- This shaft carries one wheel of a 71 kg robot outside its side wall and two chain sprockets inside.
- Datum: outer face of the outer bearing; plus is toward the wheel.
- Bearings: two 6204 (bore 20, width 14), at 0 to -14 and -50 to -64. Spacer rings, bore 20.5 and outside 27, fill -14 to -50 and -64 to -72.
- Lip seal for a 25 mm shaft: +1 to +8.
- Wheel hub: bore 20, +10 to +53, key 6 × 6 × 20; then a 3 mm washer and an M16 × 1.5 locknut, 16 high. Tyre centre at +30.
- Sprockets: bore 20, hubs 22 long, at -72 to -94 and -94 to -116, a 6 × 6 × 20 key each. An end washer with an M8 screw holds them.
- Loads: 2.2 kN of chain pull at -113, with 64 N m, at the motor's peak, which lasts seconds; 1.2 kN with 34 N m steadily; 174 N on the wheel, doubled on bumps.
- Wet, gritty ground. 400 a year.

Chain pull governs, not the wheel. At the inner bearing's centre, 2,200 N × 56 mm = 123 N m. On a 20 mm shaft that bends at 157 MPa, and with 64 N m of torsion the combined stress is about 172 MPa. C45 yields above 300, so a single peak does no harm.

But the shaft turns under the pull, so the bending reverses each turn, and fatigue decides. Under a tight bearing ring, normalised C45 stands about 120 MPa of that without end. Steady running gives 1,200 N × 56 mm = 67 N m, or 86 MPa, and passes. The peak's 157 MPa does not: with a million turns at 120 MPa and the usual fifth-power slope, it leaves some 250,000 wheel turns at full peak. A full turn on the spot takes 1.9 by the track alone and, as the tyres skid, about 2.6, so 20 mm is enough for some 95,000 of them.

The axle is turned from both ends. One 25 mm land does two jobs: the seal runs on it, and its faces locate the outer bearing and the wheel hub. The bearing seats are 20.01 for a tight inner ring. Between them the shaft drops to 19.6, so the outer bearing, which goes on first, slides freely from one seat to the other. The hub and sprocket seats are 19.98 and go on by hand.

All three keyways lie in one line and are milled in one setting. The last one runs out through the sprocket end's face: closed, it would end 0.5 mm from that face and leave a web too thin to mill cleanly. The end washer keeps the key in. The sprocket end stops 0.5 mm short and the hub seat 2 mm short, so washer and nut clamp the parts and not the shaft.

The part in CadQuery (millimetres):

```python
"""Axle. Z points toward the wheel; the brief's datum, the outer face of the outer bearing, is at z = 22."""

import cadquery as cq

PITCH = {3: 0.5, 4: 0.7, 5: 0.8, 6: 1, 8: 1.25}
KEY_W = 6
KEY_L = 20
KEY_SUNK = 3.5
LEAD_IN, RELIEF = 0.5, 0.4  # chamfer at the sprocket end and on the land; between the bearing seats the shaft's diameter is so much smaller
PLAY = 0.01  # the seat of a keyed hub is so much under its radius (g6)
FIT = 0.006  # the bearings' inner rings are tight (k6): their seats are so much over the nominal radius
SPROCKET_L = 22
AXLE_BEARING, AXLE_BEARING_Z, AXLE_SEAL = (20, 47, 14), (8, -42), (25, 40, 7)  # 6204
AXLE_D, AXLE_THREAD, AXLE_END, HUB_Z, SPROCKET_Z = 20, 16, 96, (32, 75), (-72, -94)
AXLE_KEYS_Z = (52, *(z + SPROCKET_L / 2 for z in SPROCKET_Z))


def tap_blind(z, m, depth):
    """Cutter for a tapped hole that runs up from z on the axis."""
    face = cq.Workplane("XY", origin=(0, 0, z))
    thread = face.circle(m / 2).extrude(depth)
    core = face.circle((m - PITCH[m]) / 2).extrude(depth + 3 * PITCH[m])
    return thread.union(core)


def keyways(d, places, length):
    """Cutters for keyways on the +x side of a shaft along Z; they stand on the keyway's floor."""
    return (
        cq.Workplane("YZ", origin=(d / 2 - KEY_SUNK, 0, 0))
        .pushPoints([(0, z) for z in places])
        .slot2D(length, KEY_W, 90)
        .extrude(KEY_W)
    )


AXLE_RELIEF = AXLE_BEARING_Z[1] + AXLE_BEARING[2] + 2, AXLE_BEARING_Z[0] - 2  # between the two seats

seat, r, land, thread = AXLE_D / 2 + FIT, AXLE_D / 2 - PLAY, AXLE_SEAL[0] / 2, AXLE_THREAD / 2
start, shoulder, relief = SPROCKET_Z[1] + 0.5, AXLE_BEARING_Z[0] + AXLE_BEARING[2], HUB_Z[1] - 2
waist = (AXLE_D - RELIEF) / 2

axle = (
    cq.Workplane("XZ")
    .polyline([
        (0, start),
        (r - LEAD_IN, start),
        (r, start + LEAD_IN),
        (r, AXLE_BEARING_Z[1] - 1),
        (seat, AXLE_BEARING_Z[1]),
        (seat, AXLE_RELIEF[0]),
        (waist, AXLE_RELIEF[0]),
        (waist, AXLE_RELIEF[1]),
        (seat, AXLE_RELIEF[1]),
        (seat, shoulder),
        (land, shoulder),
        (land, HUB_Z[0] - 1.5),
        (land - LEAD_IN, HUB_Z[0]),
        (r, HUB_Z[0]),
        (r, relief - 1),
        (r - 1, relief),
        (thread - 1.2, relief),
        (thread - 1.2, relief + 4),
        (thread, relief + 4),
        (thread, AXLE_END - 1.2),
        (thread - 1.2, AXLE_END),
        (0, AXLE_END),
    ])
    .close()
    .revolve(360, (0, 0, 0), (0, 1, 0))
    .cut(keyways(AXLE_D, AXLE_KEYS_Z[:2], KEY_L))
    .cut(keyways(AXLE_D, [AXLE_KEYS_Z[2] - KEY_L / 2], 2 * KEY_L))  # the last keyway runs out through the end
    .cut(tap_blind(start, 8, 20))
)

result = axle
```
